This is the lower half of a toy car's gearbox, 10,000 a year, with a cover closing it from above. From the 2 mm rear axle on the centreline, a 2 mm gear pin lies 9.1 mm ahead and the motor's axis 18.2 mm ahead and 0.4 mm lower; the can is 25 mm long, 20.1 mm in diameter and 15.1 mm across its flats, its front face 9.5 mm and its shaft's end 19.5 mm to the right, with bosses 6.15 × 1.7 and 10 × 2.3 mm; gears up to 13.9 mm across run from 11.2 to 18.8 mm to the right. The chassis plate's top is 4.5 mm below, with a window from 30.1 ahead to 9.4 behind and 20.9 to each side, and M2 screws 29.5 ahead and 9.5 behind, 25.5 to each side; the cover's ribs end at axle height and its 1.2 mm wall 1.5 mm lower, the wall's outside running from 29.7 ahead to 9 behind and 20.5 to each side, and its 2 × 6 mm tapping screws stand 24.9 ahead and 17 to the right, and 4.6 ahead and 14.3 to the left; a battery box must be located 39 mm ahead, nothing may hang more than 11 mm below, and the motor reacts with up to 6.6 mN·m.

All shafts must drop in from above, so every bearing is a U-shaped seat open at the top, and the whole piece draws from a two-part mould without slides. ABS is stiff and keeps the seats in line.

- **Flange:** 58 × 60 × 3 mm. Its front edge lies 39 mm ahead of the axle and places the battery box.
- **Tub:** 1.2 mm walls, 0.4 mm clear of the window. Its underside is 9.15 mm below the axle.
- **Motor:** it lies with a flat on the tub floor, which takes the turning reaction. Two 1.4 mm ribs cradle its bosses and hold the can endways.
- **Seats:** 2.15 mm for the turning axle and 2.05 mm for the pin, which stands still. Cradles outside the tub support the axle nearer its wheels.

Ribs have 0.6° of draft and 0.3 mm lead-ins; those inside the tub guide the motor and the gears, those on the cradles the cover. Two bosses take the cover's tapping screws. The flange is perforated with 1.7 mm holes.

The part in build123d (millimetres):

```python
"""Gearbox base. The origin is on the flange's top face, 1.5 mm under the middle of the rear axle; ahead is -x and right is +y."""

import math
from build123d import *

DRAFT, RIB_DRAFT = 1, 0.6
LEAD_IN = 0.3
SLIP = 0.1  # room between mouldings that locate each other
ROD_D = 2
RUN_BORE = 2.15
TYRE_D = 30
AXLE_Z = TYRE_D / 2
SCREW_HOLE = 2.2
TAPPING_L = 6
COVER_SCREW_D = 2
PILOT = 0.8
PLATE_TOP = 10.5
MODULE = 0.5
PINION_TEETH = 10
GEAR_TEETH = 26
CENTRES = MODULE * (PINION_TEETH + GEAR_TEETH) / 2 + 0.1
PIN_SEAT = 2.05
BASE_T, BASE_FRONT, BASE_REAR, BASE_W, BASE_R, BASE_EDGE = 3, -39, 19, 60, 2.5, 0.6
BASE_TOP = PLATE_TOP + BASE_T
SEAT_Z = AXLE_Z - BASE_TOP
PERF_D, PERF_PITCH, PERF_END_PITCH = 1.7, 4, 4.25
PERF_INNER_Y, PERF_OUTER_Y, PERF_INSETS = 25.5, 27.8, (2.2, 4.9)
PERF_RUNS = [(-33.5, 8, PERF_INNER_Y), (5.5, 2, PERF_INNER_Y), (-31.5, 8, PERF_OUTER_Y), (3.5, 3, PERF_OUTER_Y)]  # first x, count, y
BASE_SCREWS = [(x, side * PERF_INNER_Y) for x in (-29.5, 9.5) for side in (-1, 1)]
CASE_FRONT = -29.7
CASE_REAR = 9
CASE_W = 41
CASE_R = 1.8
WALL = 1.2
RIB_T, PARTITION_Y, SADDLE_Y = 1.4, 10.3, -16.4
PIN_RIB_W = 4.4
PIN_RIB_Y = 17.8
SHAFT_ROOM = 2.8  # round the end of the motor's shaft, half way into the side wall
ARCH_D = 6
CRADLE_L = 2
WELLS = [(-24.9, 17), (-4.6, -14.3)]
SCREW_BOSS_D = 4.4
MOTOR_AF = 15.1
MOTOR_NOSE = (6.15, 1.7)
MOTOR_TAIL = (10, 2.3)
MOTOR_Y, MOTOR_DROP = 9.5, 0.4
PIN_X = -CENTRES
MOTOR_LEAN = math.degrees(math.asin(MOTOR_DROP / CENTRES))
MOTOR_X, MOTOR_Z = PIN_X - CENTRES * math.cos(math.radians(MOTOR_LEAN)), SEAT_Z - MOTOR_DROP
TUB_FLOOR = MOTOR_Z - MOTOR_AF / 2


def middle(a, b):
    return (a + b) / 2


def across(y):
    """The plane at y that looks toward +y; its x is the car's x, and its y points down."""
    return Plane((0, y, 0), x_dir=(1, 0, 0), z_dir=(0, 1, 0))


def drafted(outline, height, draft=DRAFT):
    """A level outline drawn up, or down if the height is negative, and narrowing by its draft."""
    with BuildPart(mode=Mode.PRIVATE) as prism:
        extrude(outline, abs(height), dir=(0, 0, 1), taper=draft)
        if height < 0:
            mirror(about=Plane.XY.offset(outline.faces()[0].center().Z), mode=Mode.REPLACE)
    return prism.part


def guide_rib(outline, height):
    """A drafted rib whose free edge leads the next piece in."""
    with BuildPart(mode=Mode.PRIVATE) as rib:
        add(drafted(outline, height, RIB_DRAFT))
        chamfer(rib.edges().group_by(Axis.Z)[-1 if height > 0 else 0], LEAD_IN)
    return rib.part


def case_outline(z, inset=0):
    with BuildSketch(Plane.XY.offset(z), mode=Mode.PRIVATE) as outline:
        with Locations((middle(CASE_FRONT, CASE_REAR), 0)):
            RectangleRounded(CASE_REAR - CASE_FRONT - 2 * inset, CASE_W - 2 * inset, CASE_R - inset)
    return outline.sketch


def patch(x0, x1, y0, y1, z):
    """A level rectangle, for a rib or a pocket."""
    with BuildSketch(Plane.XY.offset(z), mode=Mode.PRIVATE) as outline:
        with Locations((middle(x0, x1), middle(y0, y1))):
            Rectangle(abs(x1 - x0), abs(y1 - y0))
    return outline.sketch


def seat(x, z, d, y, opens, lead=LEAD_IN):
    """A U-shaped shaft seat in the plane at y, open upward (1) or downward (-1); its mouth flares where the ribs of base and cover meet."""
    with BuildSketch(across(y), mode=Mode.PRIVATE) as outline:
        with Locations((x, -z - opens * ROD_D)):
            SlotCenterToCenter(2 * ROD_D, d, rotation=90)
        if lead:
            with Locations((x, -SEAT_Z)):
                half = [(d / 2 - lead, 2 * lead), (d / 2 + lead, 0), (d / 2 + lead, -2 * ROD_D)]
                Polygon(*reversed(half), *[(-u, v) for u, v in half], align=None, rotation=90 - 90 * opens)
    return outline.sketch


def perforations():
    sides = [(x + k * PERF_PITCH, side * y) for x, count, y in PERF_RUNS for k in range(count) for side in (-1, 1)]
    ends = [(x, (k - (count - 1) / 2) * PERF_END_PITCH) for inset, count in zip(PERF_INSETS, (14, 13))
            for x in (BASE_FRONT + inset, BASE_REAR - inset) for k in range(count)]
    spots = sides + [p for p in ends if min(math.dist(p, q) for q in sides) > PERF_D]
    return [p for p in spots if p not in BASE_SCREWS]


def screw_boss_outline(z, d):
    """Round at the rear screw; the front one runs into the side wall."""
    (x, y), rear = WELLS
    with BuildSketch(Plane.XY.offset(z), mode=Mode.PRIVATE) as outline:
        with Locations((x, y), rear):
            Circle(d / 2)
        with Locations((x, y)):
            Rectangle(d, CASE_W / 2 - WALL / 2 - y, align=(Align.CENTER, Align.MIN))
    return outline.sketch


front, rear, side = CASE_FRONT + WALL / 2, CASE_REAR - WALL / 2, CASE_W / 2 - WALL / 2
with BuildPart() as base:
    with BuildSketch(Plane.XY.offset(-BASE_T)):
        with Locations((middle(BASE_FRONT, BASE_REAR), 0)):
            RectangleRounded(BASE_REAR - BASE_FRONT, BASE_W, BASE_R)
    extrude(amount=BASE_T, taper=DRAFT)
    fillet(base.edges().group_by(Axis.Z)[-1], BASE_EDGE)
    # tub for the lower halves of motor and gears, with its ribs and bosses
    add(drafted(case_outline(-BASE_T), TUB_FLOOR - WALL + BASE_T))
    fillet(base.edges().group_by(Axis.Z)[0], WALL)
    add(drafted(case_outline(0, WALL), TUB_FLOOR), mode=Mode.SUBTRACT)
    for outline in (patch(front, rear, PARTITION_Y - RIB_T / 2, PARTITION_Y + RIB_T / 2, TUB_FLOOR),
                    patch(front, WELLS[1][0], SADDLE_Y - RIB_T / 2, SADDLE_Y + RIB_T / 2, TUB_FLOOR),
                    patch(PIN_X - PIN_RIB_W / 2, PIN_X + PIN_RIB_W / 2, PIN_RIB_Y, side, TUB_FLOOR)):
        add(guide_rib(outline, SEAT_Z - TUB_FLOOR))
    add(drafted(screw_boss_outline(TUB_FLOOR, SCREW_BOSS_D), SEAT_Z - TUB_FLOOR, RIB_DRAFT))
    extrude(case_outline(0) - case_outline(0, WALL + 2 * SLIP), SEAT_Z, mode=Mode.SUBTRACT)  # the ribs locate the cover
    for way in (-1, 1):  # cradles under the axle
        add(guide_rib(patch(-ARCH_D / 2, ARCH_D / 2, way * (CASE_W / 2 + SLIP), way * (CASE_W / 2 + CRADLE_L), 0), SEAT_Z))
    extrude(seat(0, SEAT_Z, RUN_BORE, 0, 1), BASE_W / 2, both=True, mode=Mode.SUBTRACT)
    extrude(seat(PIN_X, SEAT_Z, PIN_SEAT, MOTOR_Y - 1, 1), side - MOTOR_Y + 1, mode=Mode.SUBTRACT)
    for (d, _), y in ((MOTOR_NOSE, PARTITION_Y), (MOTOR_TAIL, SADDLE_Y)):
        extrude(seat(MOTOR_X, MOTOR_Z, d + SLIP, y, 1), RIB_T, both=True, mode=Mode.SUBTRACT)
    extrude(seat(MOTOR_X, MOTOR_Z, SHAFT_ROOM, side, 1, 0), -WALL, mode=Mode.SUBTRACT)
    with Locations(*[(x, y, SEAT_Z) for x, y in WELLS]):
        CounterSinkHole(PILOT * COVER_SCREW_D / 2, COVER_SCREW_D / 2 + SLIP, TAPPING_L, 90)
    with BuildSketch():
        with Locations(*perforations()):
            Circle(PERF_D / 2)
        with Locations(*BASE_SCREWS):
            Circle(SCREW_HOLE / 2)
    extrude(amount=-BASE_T, mode=Mode.SUBTRACT)

result = base.part
```
